The tilting link of a robot wrist hangs between two cheeks 90 mm apart and holds the last motor. Datum: the tilt axis z in mid-gap; x toward the tool.

- Tilt reducer's output, 56 mm across, at z = 40: eight M5 on a 31 mm circle, one 4 mm dowel at 23 mm radius.
- Opposite bearing ring at z = −41: 60 mm spigot, four M4 on a 50 mm circle. Motor leads pass through its 40 mm bore.
- Tool drive's carrier: 84 mm spigot, seated at x = 44, eight M4 on a 76 mm circle, 14° to each side of y and z.
- Motor: 60 mm square, its corners cut to 78 mm across, from x = 44 to −32, then 38.4 mm round to −56.
- Tilts ±145°; the slot's floor lies at x = −106.
- Loads: 20 kg at x = 195; 96 N m peak about z.
- Coolant, dust. 800 a year.

The motor fills most of the space, so the body is a shell round it. At 88 mm wide it leaves 1 mm to each cheek, and its corners stay within 67 mm of the tilt axis, well clear of the slot's floor.

An aluminium sand casting keeps the wrist light. A core leaves a 62 mm square pocket for the motor and a 46 mm round well for its narrow end. The outside is drafted from the middle to both sides.

The reducer's screws were the puzzle, as their heads must lie inside. They sit sunk in the wall, each on a washer and 3 mm of metal, clear of the motor. A driver reaches them through the 42 mm lead opening opposite, before the bearing ring goes on. Eight M5 of class 10.9 at about 9 kN hold 8 × 9,000 × 0.12 × 0.0155 = 134 N m by friction, against 96. The dowel only sets the angle.

Bare heads can't keep that grip. Each bears on about 27 mm², so 9 kN presses at about 330 MPa, and cast A356-T6 yields at about 165. Held to 165 MPa, eight bare heads grip only 66 N m. So a hardened washer of 10 × 1 mm lies under each head, in a counterbore 10.5 mm across. It spreads 9 kN over about 55 mm², which makes about 165 MPa. The 96 N m alone need 6.5 kN a screw, or about 120 MPa.

The model, in FreeCAD:

```python
"""Wrist body."""

import math
import FreeCAD as App
import Part
from FreeCAD import Vector

DRAFT = 1.5
STOCK = 3  # on cast faces that are machined
DOWEL_ROOM = 0.5  # over the head of a dowel in its hole
MARK_W, MARK_L, MARK_DEPTH = 4, 20, 2
PITCH = {3: 0.5, 4: 0.7, 5: 0.8, 6: 1, 8: 1.25, 10: 1.5, 12: 1.75, 16: 2}
CLEARANCE = {3: 3.4, 4: 4.5, 5: 5.5, 6: 6.6, 8: 9, 10: 11, 12: 13.5, 16: 18}
LEAD_IN = 0.5
SMALL_CORD, CORD_CHAMFER = 1, 1.4  # O-rings lie in a chamfer of 1.4 cords
J5_OUTPUT_D = 56
J5_OUTPUT = 40
J6_CASE_T = 22
J6_SEAT = 56
J6_MOTOR_X = 44
IDLE_BEARING = (60, 78, 10)
WRIST_W, WRIST_FRONT, CARRIER_PILOT = 88, 47, 84
CARRIER_GAP = 0.2  # the J6 carrier is drawn onto the floor of its pilot, not onto the wrist's front
WRIST_OUTLINE = [(-6, 0, 60), (44, -41, 7), (44, 41, 7)]
WRIST_POCKET, WRIST_POCKET_X, WRIST_WELL = (62, 62, 8.5), -34, (46, -59)
IDLE_RING_BORE = 40
IDLE_RING_Z = 41

UP, DOWN = Vector(0, 0, 1), Vector(0, 0, -1)
AHEAD, BACK = Vector(1, 0, 0), Vector(-1, 0, 0)


def polar(radius, angle):
    return radius * math.cos(math.radians(angle)), radius * math.sin(math.radians(angle))


def ring(diameter, count, start=0):
    return [polar(diameter / 2, start + 360 * k / count) for k in range(count)]


def outline(circles, grow=0, z=0):
    """A wire at height z round circles (x, y, radius), with straight runs tangent to them."""
    outs = []
    for (x0, y0, r0), (x1, y1, r1) in zip(circles, circles[1:] + circles[:1]):
        outs.append(math.atan2(y1 - y0, x1 - x0) - math.acos((r0 - r1) / math.hypot(x1 - x0, y1 - y0)))
    arcs = []
    for (x, y, r), start, end in zip(circles, outs[-1:] + outs[:-1], outs):
        sweep = (end - start) % (2 * math.pi)
        arcs.append([Vector(x + (r + grow) * math.cos(a), y + (r + grow) * math.sin(a), z)
                     for a in (start, start + sweep / 2, start + sweep)])
    edges = []
    for arc, after in zip(arcs, arcs[1:] + arcs[:1]):
        edges.append(Part.Arc(*arc).toShape())
        edges.append(Part.LineSegment(arc[2], after[0]).toShape())
    return Part.Wire(edges)


def pad(circles, height, draft=DRAFT):
    """A drafted boss on an outline."""
    slope = math.tan(math.radians(draft))
    return Part.makeLoft([outline(circles), outline(circles, -height * slope, height)], True, True)


def bore(at, into, d, depth, lead):
    """A bore from a face, with a lead-in chamfer."""
    chamfer = Part.makeCone(d / 2 + lead, d / 2, lead, at, into)
    return chamfer.fuse(Part.makeCylinder(d / 2, depth - lead, at + into * lead, into))


def blind_hole(at, into, d, depth, drill, deep):
    """A tapped or reamed hole with the end of its drilled hole."""
    hole = Part.makeCylinder(d / 2, depth, at, into)
    end = Part.makeCylinder(drill / 2, deep - depth, at + into * depth, into)
    tip = Part.makeCone(drill / 2, 0, 0.18 * drill, at + into * deep, into)
    return hole.multiFuse([end, tip])


def wrist_skin():
    half = pad(WRIST_OUTLINE, WRIST_W / 2 + STOCK)
    return half.fuse(half.mirror(Vector(0, 0, 0), UP)).removeSplitter()


def wrist_well():
    d, x = WRIST_WELL
    well = Part.makeCylinder(d / 2, WRIST_POCKET_X + 5 - x, Vector(x, 0, 0), AHEAD)
    return well.makeFillet(6, [e for e in well.Edges if e.BoundBox.XMax < x + 1])


def wrist_pocket():
    width, height, radius = WRIST_POCKET
    length = 60 - WRIST_POCKET_X
    pocket = Part.makeBox(length, width, height, Vector(WRIST_POCKET_X, -width / 2, -height / 2))
    return pocket.makeFillet(radius, [e for e in pocket.Edges if e.BoundBox.XLength > length - 1])


def mark(x, y, z):
    """A zero mark: a notch that runs out through a rim along y."""
    height = MARK_DEPTH + 2 * STOCK
    notch = Part.makeCylinder(MARK_W / 2, height, Vector(x, y, z - MARK_DEPTH))
    return notch.fuse(Part.makeBox(MARK_W, MARK_L, height, Vector(x - MARK_W / 2, y, z - MARK_DEPTH)))


J5_OUTPUT_BORE = bore(Vector(0, 0, WRIST_W / 2), DOWN, J5_OUTPUT_D, WRIST_W / 2 - J5_OUTPUT, LEAD_IN)
J5_OUTPUT_SCREWS, J5_GRIP = ring(31, 8, 22.5), 4
J5_WASHER = (10, 1)  # across, thick: hardened, it spreads each head's load on the cast wall
J5_WASHER_SEATS = [Part.makeCylinder((J5_WASHER[0] + 0.5) / 2, 6 + J5_WASHER[1], Vector(x, y, J5_OUTPUT - J5_GRIP + J5_WASHER[1]), DOWN)
                   for x, y in J5_OUTPUT_SCREWS]
J5_SCREW_HOLES = [Part.makeCylinder(CLEARANCE[5] / 2, J5_GRIP, Vector(x, y, J5_OUTPUT - J5_GRIP)) for x, y in J5_OUTPUT_SCREWS]
IDLE_RING_SEAT = [bore(Vector(0, 0, -WRIST_W / 2), UP, IDLE_BEARING[0], WRIST_W / 2 - IDLE_RING_Z, LEAD_IN),
                  Part.makeCylinder((IDLE_RING_BORE + 2) / 2, 17, Vector(0, 0, -WRIST_W / 2))]
IDLE_RING_HOLES = [Part.makeCylinder(4 / 2, 10, Vector(x, y, -IDLE_RING_Z)) for x, y in ring(50, 4, 45)]
CARRIER_BORE = bore(Vector(WRIST_FRONT, 0, 0), BACK, CARRIER_PILOT, WRIST_FRONT - J6_MOTOR_X, SMALL_CORD * CORD_CHAMFER - CARRIER_GAP)
J6_GRIP = J6_SEAT - J6_MOTOR_X + J6_CASE_T - 7
J6_DEPTH = math.ceil(35 - J6_GRIP + 2 * PITCH[4])
J6_CASE_HOLES = [blind_hole(Vector(J6_MOTOR_X, y, z), BACK, 4, J6_DEPTH, 3.3, J6_DEPTH + 2 * PITCH[4])
                 for y, z in ring(76, 4, 14) + ring(76, 4, -14)]
J5_DOWEL_HOLE = blind_hole(Vector(0, 23, J5_OUTPUT), DOWN, 4, 4 + DOWEL_ROOM, 3.8, 4 + DOWEL_ROOM + 2)
J5_MARK = mark(0, 55, WRIST_W / 2)

wrist = wrist_skin()
wrist = wrist.common(Part.makeBox(WRIST_FRONT + 100, 2000, WRIST_W, Vector(-100, -1000, -WRIST_W / 2)))
for cutter in [wrist_well(), wrist_pocket(), J5_OUTPUT_BORE, *IDLE_RING_SEAT, CARRIER_BORE]:
    wrist = wrist.cut(cutter)
wrist = wrist.cut([*J5_WASHER_SEATS, J5_MARK]).removeSplitter()
wrist = wrist.cut([*J5_SCREW_HOLES, *IDLE_RING_HOLES, *J6_CASE_HOLES, J5_DOWEL_HOLE]).removeSplitter()

result = wrist
Part.show(result)
```
